- Reinforces one side plate of a grapple's tine round its pivot, and keeps the cylinder's pin from turning.
- Datum: the pivot axis; x outward, y up, tine open.
- Side plate: 12.7 mm wear plate. The opposite frame cheek is 19.5 mm from its outer face.
- Hub: 112 mm tube through the side plate at the datum, standing 16.5 mm proud, to be welded all round.
- Cylinder pin: at x 220, y 237. Its head sits on the side plate, 74 mm across and 16 mm high, with two flats 60 mm apart that face x.
- The tine's heel, a flat 80 mm from the pivot, strikes a stop when the tine shuts.
- Shell: 9.5 mm plate under the side plate, reaching 25 mm and more past its outer face, so the doubler must end on it. Its upper face runs from x 340, y 80 to x 535, y 122, bends there at a radius of 50 mm and falls toward x 715, y 50.
- Loads: 121 kN on this end of the hub. The cylinder pushes 191 kN and its eye turns on the 50 mm pin.
- Scrap, grit; 200 a year.

At the hub, 121 kN on a 12.7 mm plate edge is 85 MPa; with another 9.5 mm beside it, 49 MPa. The doubler follows the root of the side plate, heel included, so the heel also strikes on 22 mm instead of 12.7 mm. The hub still stands 7 mm proud for its weld, and the cheek is 10 mm away.

Its upper lobe reaches out to the cylinder pin. A hole of 76 mm with flats 61 mm apart takes the pin's head, which saves a separate lock. With friction of 0.15 the eye tries to turn the pin with 191 kN × 0.15 × 25 mm, about 720 N m. The corners of the flats then press with some 17 kN each on a 9.5 mm edge. Mild plate would be chewed there, so I use 450 HB wear plate, the same as the side it is welded to. It is laser cut, and preheated for welding.

The part in build123d (millimetres):

```python
"""Lock doubler."""

import math
from build123d import *

CLOSE = 73  # swing of a tine from open to shut
FIT_UP = 0.1  # root gap between cut edges that are welded
T10 = 9.53
T13 = 12.7


class Strip:
    """A plate braked along parallel lines. path: the sharp corners of its underside in plane; the metal lies to its left."""

    def __init__(self, path, t, r, plane=Plane.XZ):
        self.t, self.r, self.k = t, r, 0.43 if r <= 3 * t else 0.5
        ways = [Vector(*b) - Vector(*a) for a, b in zip(path, path[1:])]
        self.lengths, self.starts, self.bends = [w.length for w in ways], [0], []
        for before, after in zip(ways, ways[1:]):
            angle = math.atan2(before.cross(after).Z, before.dot(after))
            setback = (r + t if angle > 0 else r) * math.tan(abs(angle) / 2)
            begin = self.starts[-1] + before.length - setback
            end = begin + abs(angle) * (r + self.k * t)
            self.bends.append((begin, end, math.degrees(angle)))
            self.starts.append(end - setback)
        self.length = self.starts[-1] + self.lengths[-1]
        self.place = Location(plane) * Location(Plane(origin=path[0], x_dir=ways[0], z_dir=(-ways[0].Y, ways[0].X, 0)))

    def edge(self, widths):
        """One long edge of the blank, with a width at each corner of the path."""
        spots = [(0,), *(bend[:2] for bend in self.bends), (self.length,)]
        return [(u, w) for spot, w in zip(spots, widths) for u in spot]


def polar(r, angle):
    return r * math.cos(math.radians(angle)), r * math.sin(math.radians(angle))


def turned_by(point, angle):
    c, s = polar(1, angle)
    return (point[0] * c - point[1] * s, point[0] * s + point[1] * c, *point[2:])


def beside(path, gap):
    """The path moved to its left by gap."""
    ways = [(Vector(*b) - Vector(*a)).normalized() for a, b in zip(path, path[1:])]
    lefts = [Vector(-w.Y, w.X) for w in ways]
    pairs = zip([lefts[0], *lefts], [*lefts, lefts[-1]])
    return [tuple(Vector(*p) + (a + b) * (gap / (1 + a.dot(b))))[:2] for p, (a, b) in zip(path, pairs)]


def between(a, b, value, axis=1):
    """The point on the line from a to b whose coordinate on that axis is value."""
    share = (value - a[axis]) / (b[axis] - a[axis])
    return tuple(p + share * (q - p) for p, q in zip(a[:2], b[:2]))


UP = (0, 0, 1)
LEVER = (220, 237)  # the rod pin, from the pivot
PIN_HEAD_D = 74
PIN_FLATS = 60
LOCK_PLAY = 1
DOUBLER_T, SHELL_T = T10, T10
ROOT_R, STOP_FACE = 74, 80
PAD_T, PAD_SHIM_T = T13, 2.66  # the closing stop; a shim 0.5 thicker keeps the tip 5 further open
HORN = STOP_FACE + PAD_T + PAD_SHIM_T  # the opening stop
SHELL_FACE = beside([(340, 80), (535, 122), (715, 50), (818, -78), (860, -265), (848, -686)], -SHELL_T)  # the side that grips
SHELL = Strip(SHELL_FACE, SHELL_T, 40)
SHELL_BACK = beside(SHELL_FACE, SHELL_T + FIT_UP)
ROOT = [(-HORN, 66), (-ROOT_R, 45), (*polar(ROOT_R / math.cos(math.radians(CLOSE / 2)), 180 + CLOSE / 2), ROOT_R),
        *(turned_by(p, CLOSE) for p in ((-ROOT_R, -76), (-STOP_FACE, -87), (-STOP_FACE, -178, 8))), (334, 10, 10)]  # ends in the heel, the closing stop
LOCK_DOUBLER_TOP = [(515, 206, 90), (352, 196, 60), (305, 225, 30), (296, 305, 45), (150, 288, 45), (110, 200, 40), (-30, 150, 30)]
PLAIN_DOUBLER_TOP = [(505, 208, 90), (-40, 115, 30)]
HUB_D = 112


def outline(corners):
    """A face from its corners (x, y), or (x, y, radius) where one is rounded."""
    points, ends = [Vector(*c[:2]) for c in corners], []
    with BuildSketch() as face:
        with BuildLine():
            for k, (p, c) in enumerate(zip(points, corners)):
                back, on = (points[k - 1] - p).normalized(), (points[(k + 1) % len(points)] - p).normalized()
                reach = c[2] / math.tan(math.radians(back.get_angle(on) / 2)) if len(c) > 2 else 0
                ends.append((p + back * reach, p + on * reach))
                if reach:
                    TangentArc(*ends[-1], tangent=-back)
            for (_, start), (end, _) in zip(ends, [*ends[1:], ends[0]]):
                Line(start, end)
        make_face()
    return face.sketch


def drilled(holes):
    """The metal that drills and taps take out; each begins a little outside, for a round face. Drills over 25 end flat."""
    cuts = []
    for h in holes:
        mouth = h.thread.d if h.thread else h.d
        steps = [(mouth, -2), *([(mouth, h.thread_depth), (h.d, h.thread_depth)] if 0 < h.thread_depth < h.depth else [])]
        steps += [(steps[-1][0], h.depth), (0, h.depth + 0.3 * h.d * (h.d <= 25))]
        with BuildPart() as cut:
            with BuildSketch(Plane.XZ):
                Polygon((0, -2), *((d / 2, z) for d, z in steps), align=None)
            revolve(axis=Axis.Z)
        cuts.append(cut.part.moved(Location(Plane(origin=h.at, z_dir=h.along))))
    return cuts


def flatted(d, flats):
    """A circle with two flats, which face x."""
    with BuildSketch() as face:
        Circle(d / 2)
        Rectangle(flats, 2 * d, mode=Mode.INTERSECT)
    return face.sketch


SHELL_SEAM = SHELL.r + SHELL_T + FIT_UP


def doubler_blank(lock):
    nose = between(*SHELL_BACK[1:3], 556, 0)
    with BuildSketch() as blank:
        add(outline([*ROOT[1:], (SHELL_BACK[0][0] - 1, SHELL_BACK[0][1] - 0.2), (*SHELL_BACK[1], SHELL_SEAM), nose, *(LOCK_DOUBLER_TOP if lock else PLAIN_DOUBLER_TOP)]))
        Circle(HUB_D / 2 + FIT_UP, mode=Mode.SUBTRACT)
        if lock:
            with Locations(LEVER):
                add(flatted(PIN_HEAD_D + 2, PIN_FLATS + LOCK_PLAY), mode=Mode.SUBTRACT)  # keeps the rod pin from turning
    return blank.sketch


def spots(points, z):
    return [Pos(x, y, z) for x, y in points]


blank = doubler_blank(True)
t = DOUBLER_T
holes = ()

with BuildPart() as plate:
    extrude(blank, t, dir=UP)
    if holes:
        add(drilled(holes), mode=Mode.SUBTRACT)

result = plate.part
```
